Two of these blocks, front and rear, take weight off a robotic pool cleaner under water; each must lift at least 5 N at depths down to 3 m. A block lies under an arched deck whose inner face has a radius of 257 mm about a crosswise axis. Heights are from that axis, and y runs from the robot's middle. The motor unit ends at y 66, the hull's wall stands at y 138, the side walls are 330 mm apart, and the filter bag's top lies at 177. Two round wells, tapering from 15.5 to 15 mm across, hang from the deck at 110 mm either side of the middle and y 98, and end at 220. A 4.2 mm screw with a 24 mm washer comes up under each. Yearly need: 10,000.

Lift is volume here, so the block takes most of the length and width of the pocket under the deck: 312 mm long, 61 mm wide, and 45 mm high at its inner edge, falling to 19 mm at the outer one. Its top follows the deck's 257 mm radius. That makes about 0.60 litres after the holes. At 0.06 kg per litre it lifts 0.60 × 0.94 = 0.56 kg, or 5.5 N.

Closed-cell foam keeps its lift without a sealed skin that could leak. It is expanded in a shut mould, which gives the curved top and the holes in one step. The sides lean in by 2 degrees so that it comes out.

Each well passes through a hole about 16 mm wide. Below it a recess 27 mm across at its mouth takes the 24 mm washer, which bears on a foam shoulder level with the well's end. The screws that are there anyway thus hold the float.

The part in CadQuery (millimetres):

```python
"""Trim float. The deck's axis lies at z = -35, so each z is 35 less than the brief's height."""

import math
import cadquery as cq

WALL = 3
DRAFT = 1
HULL_W = 342
DECK_Z, DECK_R = 225, 260
SHELL_MOUNTS, SHELL_MOUNT_Z = [(x, y) for x in (110, -110) for y in (98, -98)], 185
FLOAT_L, FLOAT_Y, FLOAT_Z, PENNY = 312, (72, 133), 166, (4.3, 24, 1.2)  # trim floats and their washers


def slope(degrees):
    return math.tan(math.radians(degrees))


def peg(d, start, end, draft):
    """A boss or core pin along z: d across at start, and narrower by its draft at end."""
    length = abs(end - start)
    direction = cq.Vector(0, 0, 1 if end > start else -1)
    return cq.Solid.makeCone(d / 2, d / 2 - length * slope(draft), length, cq.Vector(0, 0, start), direction)


(near, far), low = FLOAT_Y, FLOAT_Z
deck = (
    cq.Workplane("YZ", origin=(-HULL_W / 2, 0, DECK_Z - DECK_R))
    .circle(DECK_R - WALL)
    .extrude(HULL_W)
)
block = (
    cq.Workplane("XY", origin=(0, (near + far) / 2, low))
    .placeSketch(cq.Sketch().rect(FLOAT_L, far - near).vertices().fillet(8))
    .extrude(DECK_Z - low, taper=2 * DRAFT)
    .intersect(deck)
)
for x, y in [p for p in SHELL_MOUNTS if p[1] > 0]:
    block = (
        block
        .cut(peg(17, DECK_Z, SHELL_MOUNT_Z - 1, DRAFT).translate(cq.Vector(x, y, 0)))
        .cut(peg(PENNY[1] + 3, low, SHELL_MOUNT_Z, 2 * DRAFT).translate(cq.Vector(x, y, 0)))
    )

result = block
```
